The palm is the frame of a powered prosthetic hand; 150 a year. Datum: centre of the wrist face, Z to the fingertips, X to the thumb, palm side -Y.

- Four finger modules enter from the back. Knuckle axes at X 31.7, 10, -11.5, -33.2 and Z 101, 100, 97.5, 93.5, fanned toward the thumb by 1.7, -0.6, -2.2, -2.6° and turned about their length by -3.5, 1, 4, 6°. Each has a 14 mm neck and an 18.4 mm collar, 27 to 39 mm below its axis, pressed forward with 48 N.
- The thumb turns on a 3 x 40 mm pin at X 20.5, Y -11.5, from Z 12. Its 8 mm arm, between Z 13.6 and 42.2, swings 72°, starting 42° out of the palm's plane, and needs end stops.
- Wrist adapter: 35 mm across, 11 mm high, five radial M2 screws at Z 5.4. A notch in its back, 15.4 mm wide, from Y 10 outward and Z 1.2 upward, takes a key in the palm and the plug's leads.
- An M8 plug leaves the back at Z 6.6.
- A swing motor on its bracket and a control board fill the heel.
- A removable back closes it.
- 4 N m at the wrist; sweat.

One piece has to hold four cradles, a bearing for the thumb and the wrist in line, with curved skins and deep pockets. At 150 a year I print it in PA12 powder, which needs no mould, and ream the pin's seats in line.

The back opens on a plane at Y 8, so the fingers drop straight in. Below Z 12.5 the collar stays a closed ring, because it carries the wrist's 4 N m. Each cradle has two sloped faces in front: the 48 N pushes the finger's collar into this vee and centres it, with 0.2 mm of clearance at its sides.

A window in the thumb's corner lets the arm swing. The pin stands in a pedestal below and a roof 6 mm thick above, so it is held at both ends. A lug stops the arm at one end of its swing and a land on the window's edge at the other. The walls round the heel are 2.4 mm, but the swing motor's pocket thins the front one to 1.7 mm, and the square pocket for its pinion leaves a lip of only 0.5 mm at the window's edge, at Z 35. That is too thin to print soundly: the pocket's floor must be rounded to a radius of 7.9 mm about the pinion's axis, which leaves 1.1 mm. Seven ribs, 0.8 mm high, cross the palm face for grip.

The part in CadQuery (millimetres):

```python
"""Palm."""

import math
import cadquery as cq

GAP = 0.25  # a side, between printed faces that move
SEAT = 0.2  # a side, round what lies in a printed pocket
DOWEL_RUN = 2.05
CAP_SCREWS = {1.6: (3.0, 1.5, 1.8), 2: (3.8, 1.5, 2.2), 2.5: (4.5, 2.0, 2.9)}  # ISO 4762: head, key, clearance hole
INSERT_WALL = 0.5
SERVO_L = 36.5
SERVO_W = 15.0
ROD_PIN = (-9.0, 2.5)
ROD_OUT = 22.3  # rod pin above the servo's nose, finger straight
LINK_W = 5.4
SLOT_W = LINK_W + 2 * GAP
KNUCKLE_FRONT = -15.6
NECK_W = 14.0
COLLAR_W, COLLAR_BOTTOM, COLLAR_TOP = 18.4, -39.0, -27.0
SERVO_TOP = ROD_PIN[1] - ROD_OUT
FINGERS = {"Index": (31.7, 101.0, 1.7, -3.5, 53, 13.0), "Middle": (10.0, 100.0, -0.6, 1, 52, 11.0),
           "Ring": (-11.5, 97.5, -2.2, 4, 50, 10.2), "Little": (-33.2, 93.5, -2.6, 6, 44.5, 10.0)}
PALM_ROWS = [(0, -24.2, 24.2, -21, 21, 2, 2), (4, -24.2, 24.2, -21, 21, 2, 2), (6.5, -24.8, 24.5, -21, 21, 2, 2), (9, -26.3, 25.8, -21, 21, 2.2, 2.1),
             (11.5, -29.4, 28.3, -20.9, 20.9, 2.6, 2.4), (14.5, -33, 31.5, -20.8, 20.7, 3.1, 2.7), (19.5, -38, 35.5, -20.5, 20.3, 3.9, 3.2),
             (25, -40.8, 38.5, -20.1, 19.8, 4.6, 3.7), (30, -41.9, 40.5, -19.7, 19.4, 5.2, 4.1), (43, -43, 42.5, -18.6, 18.6, 6.5, 4.6),
             (62, -44.1, 43.5, -18, 18, 8.5, 5), (75, -44.5, 43.6, -18, 17.2, 9, 5.8), (104, -44.5, 43.1, -18, 14.6, 9, 8)]
WALL = 2.4
SPLIT_Y, SPLIT_Z = 8.0, 12.5  # seam of the back plate
ROOM_BOTTOM, ROOM_TOP = SPLIT_Z, 51.0
CROWN = [(-47, 88.8), (-21, 93), (0, 96.5), (21, 97.6), (46, 95.4)]  # upper edge at y = 0
CROWN_SLOPE = 0.21  # it rises toward the back
SCALLOP_Z, SCALLOP_W, SCALLOP_R = -9.5, 19.6, 4.5
RIBS = [(80.5, -8.7, 36.8), (70.5, -35.5, 35.5), (61.2, -38.7, 36.8), (51.6, -37.2, 33), (41.4, -37, 4.5), (30.6, -36, 2.4), (20.2, -29.3, 4.5)]  # z, from, to
RIB_W, RIB_H = 3.4, 0.8
WINDOW_X, WINDOW_BOTTOM, WINDOW_TOP, WINDOW_R = 12.1, 12.6, 42.4, 2.5
WINDOW_BACK, LINER_T = -3.2, 1.5
BEAD_W, BEAD_H, BEAD_DEPTH, BEAD_OFFSET = 5.8, 1.2, 2.0, 2.0
FLANK_HOLES, FLANK_HOLE_D = [(-13.0, -22.5), (-3.0, -36.5)], 3.4  # in both flanks, in the outer fingers' frames
BACK_SCREWS = [(20.8, 84), (-0.5, 83), (-21.6, 78.5), (36, 38), (-35, 31)]  # x, z
BACK_PEGS, PEG_D, PEG_L = [(35, 31.5), (-34.3, 24.5)], 3.0, 3.0  # locate the back plate
PEG_SLOT_L = 3.8  # the second peg stands in a slot that points at the first, as the two prints shrink differently
WRIST_SCREW_Z = 5.4
WRIST_SCREW_ANGLE = 36  # from the middle of the palm side
WRIST_BACK_ANGLE = 135  # a pair that holds the collar's back down under a load toward the palm
WRIST_SCREWS = [0, -WRIST_SCREW_ANGLE, WRIST_SCREW_ANGLE, -WRIST_BACK_ANGLE, WRIST_BACK_ANGLE]
ADAPTER_D, ADAPTER_H, ADAPTER_PROUD = 35.0, 11.0, 0.3  # it fills the collar, and its face, not the nylon rim, seats on the wrist unit
KEY_W, KEY_Y, KEY_BOTTOM = 15.0, 14.0, 2.5  # inside the collar's back: it clocks the adapter, takes its torque and holds the plug's nut
NOTCH_Y = 10.0
LEAD_SLOT_W, LEAD_SLOT_L = 5.0, 10.0  # in the palm's floor, over the notch
PLUG_D = 8.0
PLUG_HEX = 10.0
PLUG_TAIL = 4.5
PLUG_Y, PLUG_Z, PLUG_PANEL = 20.2, 6.6, 2.0
BOARD_Y = 1.5
BOARD_SCREWS = [(-27.5, 32.5), (-16.2, 17.9), (8.2, 36.6), (8.2, 17.9)]  # two on the palm, two on the swing bracket
POST_D = 5.6
SWING_AXIS = (20.5, -11.5)
SWING_POSE = 42  # out of the palm's plane
SWING_RANGE = [0, 72]
BEVEL_Z = 27.0  # apex of the mitre pair
PINION_BACK, GEAR_BACK = 7.3, 10.0  # from the apex
MOTOR_W = 12
MOTOR_H = 10
MOTOR_X = -2.0
MESH_TRAVEL = 3.0  # the drive slides this far into mesh
BRACKET_SCREWS = [(1.5, 37.4), (1.5, 16.6)]
BRACKET_DOWELS = [(-4, 37.4), (-4, 16.6)]
BRACKET_DOWEL_DEPTH = 4.5
SWING_PIN_L, SWING_PIN_Z, SWING_PIN_SEAT, ROOF_TOP = 40, 12.0, 3.05, 48.4
PEDESTAL_D = 6.2
SHIM_T = 0.5
BUSH_PROUD = 0.3
GEAR_FOOT = BEVEL_Z - GEAR_BACK
THRUST_Z = GEAR_FOOT - BUSH_PROUD
CARRIER_W = 8.0
CARRIER_END = 15.2
LUG_T, LUG_H, LUG_SPAN = 6.0, 5.0, (7.5, 12.5)  # the swing's outer stop


def even(rows, count):
    """Rows at even steps, on curves that pass through the given ones and never overshoot them."""
    steps = [math.hypot(b[0] - a[0], max(abs(v - u) for u, v in zip(a[1:5], b[1:5]))) for a, b in zip(rows, rows[1:])]
    rates = [[(v - u) / h for u, v in zip(a, b)] for a, b, h in zip(rows, rows[1:], steps)]
    slopes = [rates[0], *([2 * p * q / (p + q) if p * q > 0 else 0 for p, q in zip(a, b)] for a, b in zip(rates, rates[1:])), rates[-1]]
    out = [rows[0]]
    for i in range(1, count - 1):
        s, k = i * sum(steps) / (count - 1), 0
        while k < len(steps) - 1 and s > steps[k]:
            s, k = s - steps[k], k + 1
        t, h = s / steps[k], steps[k]
        out.append([(1 + 2 * t) * (1 - t) ** 2 * a + t * (1 - t) ** 2 * h * p + t * t * (3 - 2 * t) * b + t * t * (t - 1) * h * q
                    for a, b, p, q in zip(rows[k], rows[k + 1], slopes[k], slopes[k + 1])])
    return out + [rows[-1]]


def oval(z, x0, x1, y0, y1, front, back, count=32):
    """A section between an ellipse and a rectangle."""
    points = []
    for k in range(count):
        c, s = -math.cos(2 * math.pi * k / count), -math.sin(2 * math.pi * k / count)
        n = front if s < 0 else back
        r = (abs(c) ** n + abs(s) ** n) ** (-1 / n)
        points.append(cq.Vector((x0 + x1 + (x1 - x0) * r * c) / 2, (y0 + y1 + (y1 - y0) * r * s) / 2, z))
    return cq.Wire.assembleEdges([cq.Edge.makeSpline(points, periodic=True, parameters=[float(k) for k in range(count + 1)])])


def skin(section, rows, count):
    return cq.Solid.makeLoft([section(*row) for row in even(rows, count)])


def block(x, y, z):
    """A box between pairs of limits."""
    return cq.Workplane(origin=(sum(x) / 2, sum(y) / 2, sum(z) / 2)).box(abs(x[1] - x[0]), abs(y[1] - y[0]), abs(z[1] - z[0]))


def centred(width):
    return -width / 2, width / 2


def bores(places, top, d, depth):
    """Cylinders at x, z that run from y = top toward the palm side."""
    return cq.Workplane("XZ", origin=(0, top, 0)).pushPoints(places).circle(d / 2).extrude(depth)


def turned(axis, angle):
    return cq.Location((0, 0, 0), axis, angle)


def finger_place(name):
    x, z, fan, turn, *_ = FINGERS[name]
    return cq.Location((x, 0, z)) * turned((0, 1, 0), fan) * turned((0, 0, 1), turn)


THUMB = cq.Location((*SWING_AXIS, 0)) * turned((0, 0, 1), -90 - SWING_POSE)


def wrist_screw_seat(angle, d=2, through=4):
    """Counterbore and clearance hole for a cap screw.

    The middle screw is 5 long and the outer four are 6, as the collar is thicker there.
    """
    head, _, hole = CAP_SCREWS[d]
    place = cq.Workplane("XZ", origin=(0, -ADAPTER_D / 2 - (2.5 if angle else 1.5), WRIST_SCREW_Z))
    seat = place.circle(head / 2 + max(SEAT, (hole - d) / 2)).extrude(12)
    seat = seat.union(cq.Workplane(place.plane).circle(hole / 2).extrude(-through))
    return seat.rotate((0, 0, 0), (0, 0, 1), angle)


def palm_rows(offset):
    """The palm's sections, moved out square to its flanks."""
    rows = []
    for a, row, b in zip(PALM_ROWS[:1] + PALM_ROWS, PALM_ROWS, PALM_ROWS[1:] + PALM_ROWS[-1:]):
        rows.append((row[0], *(row[i] + (-1) ** i * offset * math.hypot(1, (b[i] - a[i]) / (b[0] - a[0])) for i in (1, 2, 3, 4)), *row[5:]))
    return rows


palm_skin = skin(oval, PALM_ROWS, 36)


def palm_room():
    room = cq.Workplane(obj=skin(oval, palm_rows(-WALL)[4:11], 14))
    return room.intersect(block((-50, 50), (-30, 30), (ROOM_BOTTOM, ROOM_TOP)))


def above_crown(y, depth, slope=0.0):
    """What lies above the palm's upper edge at y, carried back by the depth."""
    above = (
        cq.Workplane("XZ", origin=(0, y, y * CROWN_SLOPE))
        .moveTo(*CROWN[0])
        .spline(CROWN[1:], includeCurrent=True)
        .lineTo(CROWN[-1][0], 120)
        .lineTo(CROWN[0][0], 120)
        .close()
    )
    return cq.Solid.extrudeLinear(cq.Face.makeFromWires(above.val()), cq.Vector(0, depth, depth * slope))


def hand_body():
    """Palm and back plate as one solid, under the arched upper edge."""
    body = cq.Workplane(obj=palm_skin).cut(above_crown(-25, 52, CROWN_SLOPE))
    return body.faces(">Z").edges().fillet(0.8)


def cradle(back):
    """The room for one finger module, from its front to the given back. The knuckle bears on the two slopes only."""
    floor = KNUCKLE_FRONT - SEAT
    # scallop under the closing finger
    room = block(centred(SCALLOP_W), (-22, 0), (SCALLOP_Z, SCALLOP_Z + 24)).edges("|Y").fillet(SCALLOP_R)
    for width, z0, z1, front in ((NECK_W, COLLAR_TOP, SCALLOP_Z + 1, 2.6), (COLLAR_W, COLLAR_BOTTOM - SEAT / 2, COLLAR_TOP + SEAT / 2, 4.4),
                                 (SCALLOP_W - 2 * SEAT, SCALLOP_Z, 12, 4.2), (SERVO_W + 0.2, SERVO_TOP - SERVO_L - GAP, COLLAR_BOTTOM, 3.4)):
        w, c = width / 2 + SEAT, front + 2 * SEAT
        room = room.union(
            cq.Workplane(origin=(0, 0, z0))
            .polyline([(-w, back), (-w, floor + c), (-w + c, floor), (w - c, floor), (w, floor + c), (w, back)])
            .close()
            .extrude(z1 - z0)
        )
    # relief for the drag link
    relief = cq.Workplane("YZ").polyline([(-16.6, SCALLOP_Z + 0.1), (-14, SCALLOP_Z + 0.1), (-14, SCALLOP_Z - 8)]).close()
    return room.union(relief.extrude(SLOT_W / 2, both=True))


def grip_ribs():
    ribs = cq.Workplane("XZ", origin=(0, -8, 0))
    for z, x0, x1 in RIBS:
        ribs = ribs.pushPoints([((x0 + x1) / 2, z)]).slot2D(x1 - x0, RIB_W)
    ribs = ribs.extrude(15).intersect(palm_skin.moved(cq.Location((0, -RIB_H, 0))))
    return ribs.faces("%BSPLINE").edges().fillet(0.4)


def on_skin(x, z):
    """The point of the palm side at x, z."""
    inside = cq.Edge.makeLine(cq.Vector(x, -40, z), cq.Vector(x, 0, z)).intersect(palm_skin)
    return min((v.Center() for v in inside.Vertices()), key=lambda p: p.y)


def window_bead():
    """A rounded rib round the window, lofted along the skin; its ends run out in the flank."""
    left, low, high, r = WINDOW_X - BEAD_OFFSET, WINDOW_BOTTOM - BEAD_OFFSET, WINDOW_TOP + BEAD_OFFSET, WINDOW_R + BEAD_OFFSET
    corner = lambda z, angles: [(left + r - r * math.cos(math.radians(a)), z + r * math.sin(math.radians(a))) for a in angles]
    front_view = [*[(x, high) for x in (41.8, 39.5, 35, 30, 25, 20, 17)], *corner(high - r, (90, 60, 30, 0)),
                  *[(left, z) for z in (37.5, 34, 27.5, 21, 17.5)], *corner(low + r, (0, -30, -60, -90)), *[(x, low) for x in (17, 20, 23, 25.5, 26.8)]]
    path = cq.Edge.makeSpline([on_skin(x, z) for x, z in front_view])
    face, count, sections = max(palm_skin.Faces(), key=lambda f: f.Area()), 40, []
    for k in range(count + 1):
        point = path.positionAt(k / count)
        out = face.normalAt(point)
        side = out.cross(path.tangentAt(k / count)).normalized() * (BEAD_W / 2)
        foot = point + out * (BEAD_H - BEAD_DEPTH - 0.1 * max(4 - min(k, (count - k) / 2.5), 0) ** 2)
        crest = foot + out * (BEAD_DEPTH * 4 / 3)
        sections.append(cq.Wire.assembleEdges([
            cq.Edge.makeBezier([foot - side, crest - side * 0.85, crest + side * 0.85, foot + side]),
            cq.Edge.makeLine(foot + side, foot - side),
        ]))
    return cq.Solid.makeLoft(sections)


x, y = SWING_AXIS
palm = hand_body().union(grip_ribs()).union(cq.Workplane(obj=window_bead()))
palm = palm.cut(block((-50, 50), (SPLIT_Y, 30), (SPLIT_Z, 120)))

# the room in the heel, less what stands in it
room = palm_room()
room = room.cut(block((WINDOW_X - 4, 50), (-25, WINDOW_BACK + LINER_T), (WINDOW_TOP, ROOF_TOP)))  # roof of the window
room = room.cut(bores(BOARD_SCREWS[:2], BOARD_Y, POST_D, 25))
for screw, dowel in zip(BRACKET_SCREWS, BRACKET_DOWELS):  # seats of the swing bracket
    room = room.cut(
        cq.Workplane("XZ", origin=(0, y, 0))
        .pushPoints([((screw[0] + dowel[0]) / 2, screw[1])])
        .slot2D(screw[0] - dowel[0] + POST_D, POST_D)
        .extrude(12)
    )
for px, pz in BACK_SCREWS[3:]:  # a block on each flank, for a back screw and a peg
    room = room.cut(block((px - math.copysign(3.6, px), 2 * px), (-25, SPLIT_Y + 1), (pz - 9.5, pz + 3.6)))
room = room.cut(block((32.4, 50), (-25, WINDOW_BACK + LINER_T), (0, WINDOW_TOP + 1)))
palm = palm.cut(room)

window = block((WINDOW_X, WINDOW_X + 60), (WINDOW_BACK - 25, WINDOW_BACK), (WINDOW_BOTTOM, WINDOW_TOP))
palm = palm.cut(window.edges("|Y").fillet(WINDOW_R))

# the webs between the fingers stay level with the front edge
webs = block((FINGERS["Little"][0], FINGERS["Index"][0]), (-20, 20), (80, 110)).intersect(above_crown(-16, 32))
palm = palm.cut(webs)

finger_room = cradle(20).val()
for name in FINGERS:
    palm = palm.cut(cq.Workplane(obj=finger_room.moved(finger_place(name))))
for name, side in (("Index", 1), ("Little", -1)):
    holes = cq.Workplane("YZ", origin=(5 * side, 0, 0)).pushPoints(FLANK_HOLES).circle(FLANK_HOLE_D / 2).extrude(12 * side)
    palm = palm.cut(cq.Workplane(obj=holes.val().moved(finger_place(name))))

# the pinion's way into mesh
palm = palm.cut(block((x - PINION_BACK - MESH_TRAVEL - SEAT, x), (y - 7.9, y), (BEVEL_Z - 8, BEVEL_Z + 8)))

# pedestal and upper bearing of the swing pin
palm = palm.union(
    cq.Workplane(origin=(x, y, WINDOW_BOTTOM - 0.5)).circle(PEDESTAL_D / 2).extrude(THRUST_Z - SHIM_T - WINDOW_BOTTOM + 0.5)
)
palm = palm.union(cq.Workplane(origin=(x, y, WINDOW_TOP)).circle(3.6).extrude(ROOF_TOP - WINDOW_TOP))

# the arm rests on this lug in a key grip
lug = block((-CARRIER_W / 2 - LUG_T, -(CARRIER_W + SEAT) / 2), LUG_SPAN, (WINDOW_TOP - LUG_H, WINDOW_TOP + 0.5))
palm = palm.union(cq.Workplane(obj=lug.val().moved(THUMB)))
# and on this land of the window's edge at the other end
land = block((0, CARRIER_W / 2), (LUG_SPAN[0], CARRIER_END), (WINDOW_BOTTOM + 0.5, WINDOW_TOP))
palm = palm.cut(cq.Workplane(obj=land.val().moved(THUMB * turned((0, 0, 1), -SWING_RANGE[1]))))

palm = palm.cut(cq.Workplane(origin=(x, y, SWING_PIN_Z)).circle(SWING_PIN_SEAT / 2).extrude(SWING_PIN_L + 2))
palm = palm.cut(cq.Workplane(origin=(x, y, ROOF_TOP - 0.5)).circle(1.8).extrude(60))  # the pin drops in between two fingers
palm = palm.cut(block((x - 4, x + 4), (y - 1.5, y + 1.5), (ROOM_TOP - 0.5, 63)))  # open where its walls would be too thin to print
palm = palm.cut(block((MOTOR_X - MOTOR_H - MESH_TRAVEL - SEAT, x), (y - MOTOR_W / 2 - SEAT, y),
                      (BEVEL_Z - MOTOR_W / 2 - SEAT, BEVEL_Z + MOTOR_W / 2 + SEAT)))

# the rim, and the seat of the wrist adapter
r = ADAPTER_D / 2 + SEAT / 2
palm = palm.cut(
    cq.Workplane("XZ")
    .polyline([(0, -1), (30, -1), (30, ADAPTER_PROUD), (r + 0.5, ADAPTER_PROUD), (r, ADAPTER_PROUD + 0.5), (r, ADAPTER_H), (0, ADAPTER_H)])
    .close()
    .revolve(360, (0, 0, 0), (0, 1, 0))
)

# the adapter's key
key = block(centred(KEY_W), (KEY_Y, r + 0.5), (KEY_BOTTOM, ADAPTER_H))
palm = palm.union(key.edges("|Y and <Z").chamfer(0.5))

# the plug's flat and hole
palm = palm.cut(block(centred(KEY_W), (PLUG_Y, PLUG_Y + 2), (0, ROOM_BOTTOM)))
palm = palm.cut(bores([(0, PLUG_Z)], PLUG_Y, PLUG_D + 0.2, PLUG_TAIL))
# holds the plug's nut
palm = palm.cut(
    cq.Workplane("XZ", origin=(0, PLUG_Y - PLUG_PANEL, PLUG_Z))
    .polygon(6, (PLUG_HEX + SEAT) / math.cos(math.pi / 6))
    .extrude(PLUG_TAIL)
)
# way up for the plug's leads
lead_slot = block(centred(LEAD_SLOT_L), (NOTCH_Y, NOTCH_Y + LEAD_SLOT_W), (PLUG_Z, ROOM_BOTTOM))
palm = palm.cut(lead_slot.edges("|Z").fillet(2))

palm = palm.cut(bores(BRACKET_DOWELS, y, DOWEL_RUN, BRACKET_DOWEL_DEPTH))

# a hole and a slot for the back plate's pegs
(x0, z0), (x1, z1) = BACK_PEGS
palm = palm.cut(bores([(x0, z0)], SPLIT_Y, PEG_D + SEAT, PEG_L + 0.5))
palm = palm.cut(
    cq.Workplane("XZ", origin=(0, SPLIT_Y, 0))
    .pushPoints([(x1, z1)])
    .slot2D(PEG_SLOT_L, PEG_D + SEAT, math.degrees(math.atan2(z0 - z1, x0 - x1)))
    .extrude(PEG_L + 0.5)
)

for angle in WRIST_SCREWS:
    palm = palm.cut(wrist_screw_seat(angle))
for places, top, d in ((BACK_SCREWS, SPLIT_Y, 2.5), (BRACKET_SCREWS, y, 2), (BOARD_SCREWS[:2], BOARD_Y, 2)):
    palm = palm.cut(bores(places, top, d + 2 * INSERT_WALL, 5))

result = palm
```
